A painting robot's rotary bell is taken off often for cleaning. Its hoses should stay on the robot, so a fixed part must end them and offer the bell a plug-in face. Positions run forward from the end of the tube that carries the part.

- Carrier tube: bare aluminium, earthed, 86 mm outside, 66 mm bore. Hoses arrive through it. Its end has a 4.1 mm pin hole, 7 mm deep, and four M4 threads, all on a 38 mm radius. Seen from the front, the first thread lies 22.5 degrees anticlockwise from the pin hole, and the others follow every 90 degrees.
- Bell: a socket of 86.1 mm bore with a flat floor at 18 mm. Eleven 6 mm ports lie equally spaced on a 25 mm radius; two electrical and optical contacts lie 8 mm each side of the centre. A 4.1 mm hole on a 38 mm radius, 7 mm deep, keeps it from turning; one port lies straight inward of it, and both contacts lie on the same line. A ring nut pulls it on.
- Hose fittings and contact holders: thread M10 x 1, 12 mm long, bodies up to 13 mm across. The contact holders' noses, 5.6 mm across, reach on to the bell's floor.
- Pressure: up to 20 bar. Media: paint, solvents, air.
- 400 a year.

Seals that slide into bores would wear each time the bell comes off. Face seals only need the ring nut's pull, so every port ends at the flat front in a 6 mm hole with a recess, 10.2 mm wide and 1.6 mm deep, for an O-ring. At 20 bar each pushes with 163 N, 1.8 kN if all eleven were at full pressure.

The fittings screw into the back. On a 25 mm radius they stand 14.1 mm apart, so 13 mm bodies just pass each other. The threads need 13.5 mm of depth and the front recesses their own, which makes the part 20 mm thick. Of that, 2 mm is a spigot that centres it in the tube.

Four sunk M4 screws hold it on. A reamed 4 mm hole right through takes one long pin that locates both tube and bell.

It is 6061, turned from bar and drilled from both faces. Hard anodising protects it from paint and solvent. But the film insulates, and flowing paint can charge an unearthed block until it sparks in solvent vapour. So the shoulder that lies on the tube, from 66 to 86 mm across, is masked before anodising and stays bare. The four screws press it onto the tube's bare end, which earths the block. No paint line opens there, so the shoulder can do without the film.

The part in CadQuery (millimetres):

```python
"""Bell manifold. Z points forward, and the end of the carrier tube lies at z = 164. The lines are pushed into its back while it is held clear of that tube."""

import math
import cadquery as cq

DRILL_POINT = 140

FACEPLATE = 82
WRIST_PLAY = 0.05
FITTING_REACH = 12
PASSAGE_D, PORT_GLAND = 6, (10.2, 1.6)  # a face seal hugs its passage

ADAPTOR_R = 43
ADAPTOR_BORE = 33
ADAPTOR_END = FACEPLATE + 82
PORT_FACE, MANIFOLD_FACE, MANIFOLD_BOLT_R = ADAPTOR_END - 2, ADAPTOR_END + 18, 38
BELL_LINES = {"paint": ("PFA", 6, 3), "turbine 1": ("PU", 6, 4), "turbine 2": ("PU", 6, 4), "trigger": ("PU", 4, 2.5), "bearing": ("PU", 6, 4), "dump pilot": ("PU", 4, 2.5),
              "dump": ("PFA", 6, 4), "cup wash": ("PFA", 6, 4), "wash pilot": ("PU", 4, 2.5), "shaping 1": ("PU", 6, 4), "shaping 2": ("PU", 6, 4)}
BELL_PORTS = [(25 * math.cos(2 * math.pi * k / len(BELL_LINES)), 25 * math.sin(2 * math.pi * k / len(BELL_LINES))) for k in range(len(BELL_LINES))]
FEED_THROUGHS = {"Cascade socket": (-8, 0), "Fibre socket": (8, 0)}

# Hard-anodised, but the shoulder at ADAPTOR_END is masked bare, so that the tube earths the block
spigot = (
    cq.Workplane("XY", origin=(0, 0, PORT_FACE))
    .circle(ADAPTOR_BORE - WRIST_PLAY)
    .extrude(ADAPTOR_END - PORT_FACE)
    .faces("<Z").edges().chamfer(0.5)
)
manifold = (
    cq.Workplane("XY", origin=(0, 0, ADAPTOR_END))
    .circle(ADAPTOR_R)
    .extrude(MANIFOLD_FACE - ADAPTOR_END)
    .faces("<Z").edges().chamfer(0.3)
    .faces(">Z").edges().chamfer(0.8)
    .union(spigot)
)

# M10 x 1 fitting ports. Threads are plain, at their major diameter.
thread_r, drill_r = 10 / 2, 9 / 2
thread_length, drill_depth = FITTING_REACH + 1.5, FITTING_REACH + 3.5
port = (
    cq.Workplane("XZ")
    .polyline([
        (0, 0),
        (thread_r, 0),
        (thread_r, thread_length),
        (drill_r, thread_length),
        (drill_r, drill_depth),
        (0, drill_depth + drill_r / math.tan(math.radians(DRILL_POINT / 2))),
    ])
    .close()
    .revolve(360, (0, 0, 0), (0, 1, 0))
    .val()
)
manifold = (
    manifold.copyWorkplane(cq.Workplane("XY", origin=(0, 0, PORT_FACE)))
    .pushPoints([*BELL_PORTS, *FEED_THROUGHS.values()])
    .cutEach(lambda loc: port.moved(loc), True)
)

# Passages, contacts, M4 screws with sunk heads, and the reamed dowel hole
result = (
    manifold.copyWorkplane(cq.Workplane("XY", origin=(0, 0, MANIFOLD_FACE)))
    .pushPoints(BELL_PORTS)
    .cboreHole(PASSAGE_D, *PORT_GLAND, depth=5)
    .pushPoints(list(FEED_THROUGHS.values()))
    .hole(PASSAGE_D, 5)
    .polarArray(MANIFOLD_BOLT_R, 22.5, 360, 4)
    .cboreHole(4.5, 7.5, 6)
    .pushPoints([(MANIFOLD_BOLT_R, 0)])
    .hole(4)
)
```
